Fixed to the front of a furnace, this part holds the door shut against a pull of up to 350 N towards the user. Its datum is the centre of a flat seat with two M4 screws 16 mm to the left and right; the latch axis lies 62 mm above, and from it a 4 mm thick tongue, 18 mm wide, hangs down to 18 mm above the datum when latched, its user-side face 27 mm in front of the seat. The tongue swings in from the left and must pass freely behind the holding surface, while the door's inner sheet, 15.5 mm in front of the seat, leaves a window 40 mm wide. Technicians reach past it with gloves and tongs; 3,600 a year.

The tongue needs something round to slide behind, held well out from a small seat. Foot, column and nose in one investment casting need no weld, and the column's front and the nose's tip are rounded for gloves that reach past. Stainless steel 304 is drilled and polished without a coating that the tongue would wear off.

The nose is a 9 mm round bar pointing up, its axis 31.5 mm from the seat, so its rear side lies at 27 mm. It ends 24 mm above the datum and overlaps the tongue by 6 mm. At worst it bends with 350 × 17 = 5,950 N·mm on 72 mm³, or 83 MPa.

The column is 17 × 14 mm and passes the window with 11.5 mm on each side. The foot is 48 × 16 × 3 mm. A pad 22 mm wide and 9 mm high stiffens its middle, so only 5 mm is left to bend between pad and screw, and it stays behind the door's sheet.

The part in build123d (millimetres):

```python
"""Keeper. Origin in the centre of the seat; y points up and z toward the user."""

from build123d import *

SHEET = 1.5
CLEAR = 5
KEEPER_EAR = 16
KEEPER_FOOT = 3
NOSE_Y = -35
NOSE_D = 9
KEEPER_W, SHIM, SHIMS = 16, 0.5, 4  # the shims lie under the foot; taking some out pulls the door tighter shut
KEEPER_Y = -SHEET - SHIMS * SHIM


def rod(d, start, end, mode=Mode.ADD):
    """A round feature along z."""
    with Locations((0, 0, (start + end) / 2)):
        Cylinder(d / 2, abs(end - start), mode=mode)


def block(w, h, start, end, mode=Mode.ADD):
    """A square feature along z."""
    with Locations((0, 0, (start + end) / 2)):
        Box(w, h, abs(end - start), mode=mode)


def holes(places, d, reach=4 * SHEET):
    """Holes through the wall at each place."""
    with Locations(*places):
        rod(d, -reach, reach, Mode.SUBTRACT)


def keeper_casting():
    reach = KEEPER_Y - NOSE_Y
    with BuildPart() as keeper:
        with BuildSketch():
            SlotCenterToCenter(2 * KEEPER_EAR, KEEPER_W)
        extrude(amount=KEEPER_FOOT)
        block(22, KEEPER_W, 0, 9)
        fillet(keeper.edges().filter_by(Axis.Y).group_by(Axis.Z)[-1], 2)
        block(17, 14, 0, reach + 7)
        fillet(keeper.edges().filter_by(Axis.Y).group_by(Axis.Z)[-1], 5)
        with BuildSketch(Plane.XZ), Locations((0, reach)):
            Circle(NOSE_D / 2)
        extrude(amount=-24)
        fillet(keeper.edges(Select.LAST).filter_by(GeomType.CIRCLE), 1)
    return keeper.part


with BuildPart() as keeper:
    add(keeper_casting())
    holes([(-KEEPER_EAR, 0), (KEEPER_EAR, 0)], CLEAR)

result = keeper.part
```
